A camera turret turns on a fixed spindle. This part joins the spindle to the robot's equipment plate and houses the pan gearing.

Datum: pan axis on the plate's top; x forward, y left, z up, mm.
- Plate: M4 thumb screws at x, y = ±59, heads 13 across. A 110 mm hole gives access from below.
- Spindle: flange 60 across, underside at z = 7; three M3 screws from below on a 24 mm radius, the first at 78.1°.
- Gearing sweeps a 58.5 mm radius, from z = 10 up.
- Turntable: 138 across, turning from z = 22 up.
- Lead: enters from the front at y = 20, z = 6 through a connector for an 8 mm hole in a 3 mm wall. Inside, it is 2.8 thick and runs to the spindle's centre.
- Room: x from −73 to 86, y ±87.
- Turret: about 1.4 kg, with jolts. Rain, −10 to 45 °C.
- 20 a year.

A gear well, a raised seat and a curved cable path in one piece would take several milling set-ups. At 20 a year a mould doesn't pay either. Sintered PA12 forms them all at once.

The body is 136 mm square and 21 high, which leaves 1 mm under the turntable. A round well of 60 mm radius clears the gearing by 1.5 mm and leaves walls of at least 8, except where the lead passes. The corners are notched 18 mm, down to a 3 mm floor, so fingers reach the thumb screws.

A boss 60 across and 7 high seats the spindle. Its screw holes are countersunk below, so the heads don't stand proud. A channel 9 mm wide runs through the boss to the front wall, over a floor of 1.5 mm, and takes the lead beneath spindle and gears. It stops 3 mm short of the outside, where the 8 mm hole takes the connector. A 3 mm hole in the floor drains the well, but not the channel, whose floor lies 1.5 mm lower: alone, it would leave rain standing that deep round the lead. So the channel's floor has a 3 mm hole of its own at x = 45, y = 17.5, which lies over the plate's opening.

CAD program (OpenSCAD, mm):

```openscad
// Turret base.

$fn = 96;
eps = 0.01;

SIDES = [-1, 1];
PLATE = 3;
CLEAR_M3 = 3.4;
CLEAR_M4 = 4.5;
SERVO_MID = -9.5;
BASE = 136;
BASE_H = 21;
BASE_NOTCH = 18;
BASE_SCREWS = 118;
BASE_ROOM_R = 60;
BASE_BOSS_H = 7;
LEAD_Y = 20;
LEAD_Z = 6;
LEAD_BEND_R = 20;
BUSH_HOLE = 8;
GEAR_MODULE = 1;
GEAR_TEETH = 69;
PINION_TEETH = 23;
GEAR_SCREW_R = 24;
GEAR_CENTRES = GEAR_MODULE * (GEAR_TEETH + PINION_TEETH) / 2;
PINION_ANGLE = acos(-SERVO_MID / GEAR_CENTRES);
SPINDLE_FLANGE_D = 60;
SLIP_RING_D = 12.5;
SINK_M3 = 6.72;  // ISO 10642

function polar(radius, angle) = radius * [cos(angle), sin(angle)];

module rounded_square(size, r) {
    offset(r) offset(delta = -r) square(size, center = true);
}

module at_corners(size) {
    for (x = SIDES, y = SIDES)
        translate([x * size / 2, y * size / 2]) children();
}

// Hole up from the underside
module drill(diameter, depth) {
    translate([0, 0, -eps]) cylinder(d = diameter, h = depth + 2 * eps);
}

module countersink(diameter) {
    translate([0, 0, -eps])
        cylinder(r1 = diameter / 2 + eps, r2 = 0, h = diameter / 2 + eps);
}

// Channel from the centre to the wall, with one rounded bend
module lead_channel() {
    half = (BUSH_HOLE + 1) / 2;
    turn = atan2(LEAD_Y, BASE / 4);
    centre = [BASE / 4 + LEAD_BEND_R * tan(turn / 2), LEAD_Y - LEAD_BEND_R];
    end = BASE / 2 - PLATE;
    steps = 16;

    circle(SLIP_RING_D / 2 + 2);
    polygon(concat(
        [polar(half, 90 + turn)],
        [for (i = [0 : steps])
            centre + polar(LEAD_BEND_R + half, 90 + turn * (1 - i / steps))],
        [[end, LEAD_Y + half], [end, LEAD_Y - half]],
        [for (i = [0 : steps])
            centre + polar(LEAD_BEND_R - half, 90 + turn * i / steps)],
        [polar(half, turn - 90)]
    ));
}

module base() {
    difference() {
        union() {
            difference() {
                linear_extrude(BASE_H) rounded_square(BASE, 4);
                translate([0, 0, PLATE]) linear_extrude(BASE_H) {
                    circle(BASE_ROOM_R, $fn = 240);
                    at_corners(BASE)  // the thumb screws sit in notched corners
                        rounded_square(2 * BASE_NOTCH, 5);
                }
            }
            cylinder(d = SPINDLE_FLANGE_D, h = BASE_BOSS_H, $fn = 192);
        }

        // the lead passes under spindle and pinion
        translate([0, 0, 1.5]) linear_extrude(BUSH_HOLE + 1) lead_channel();
        translate([BASE / 2 - PLATE - eps, LEAD_Y, LEAD_Z])
            rotate([0, 90, 0]) cylinder(d = BUSH_HOLE, h = PLATE + 2 * eps);

        for (k = [0 : 2])
            rotate(PINION_ANGLE + k * 120) translate([GEAR_SCREW_R, 0]) {
                drill(CLEAR_M3, BASE_BOSS_H);
                countersink(SINK_M3);
            }

        at_corners(BASE_SCREWS) drill(CLEAR_M4 + 0.3, PLATE);

        // drains of well and channel
        for (p = [[-45, 0], [45, 17.5]])
            translate(p) drill(3, PLATE);
    }
}

base();
```
